A ball screw pushes the robot's telescopic arm out. The reaction tries to force the screw's bearing out of its block, towards the drive gear; your part keeps it in. Peak thrust is 3.6 kN.

Take the block's face, on the screw's axis, as zero. The bearing is 28 mm outside and lies flush with that face. Three M4 threads, 10.5 mm deep, surround it on a 37 mm circle. The gear's hub, 24 mm across, turns on the same axis and comes within 2 mm of the face. A 17 mm collar goes on from there to the bearing's inner ring. The gear's teeth begin 9 mm from the face and reach far beyond the screws.

The drive is greased and enclosed. Twelve a year.

The ring has to catch a 28 mm bearing yet let a 24 mm hub turn inside it. A 25 mm bore does both: it overlaps the outer ring by 1.5 mm all round and clears the hub by 0.5 mm.

Outside, 48 mm leaves 3.2 mm of metal beyond the 4.5 mm screw holes. The thickness is 3 mm. With button heads of 2.2 mm on top, almost 4 mm remains to the teeth.

At 3.6 kN, the load bends the ring over about 5.3 mm, from the middle of that overlap to the screw circle. Taken as even round the circle less its holes, that is 3,600 × 5.3 / 154 mm³ = 124 MPa. Three screws make it uneven, so I use steel C45 rather than aluminium.

It is a flat part with plain holes, so laser cutting finishes it. Blackening and the drive's grease keep rust away.

The part in CadQuery (millimetres):

```python
"""Bearing retainer."""

import cadquery as cq

CLEAR = {3: 3.4, 4: 4.5, 5: 5.5, 6: 6.6, 8: 9, 10: 11}

result = (
    cq.Workplane("XY")
    .circle(48 / 2)
    .circle(25 / 2)
    .extrude(3)
    .cut(
        cq.Workplane("XY")
        .polarArray(37 / 2, 0, 360, 3)
        .circle(CLEAR[4] / 2)
        .extrude(3)
    )
)
```
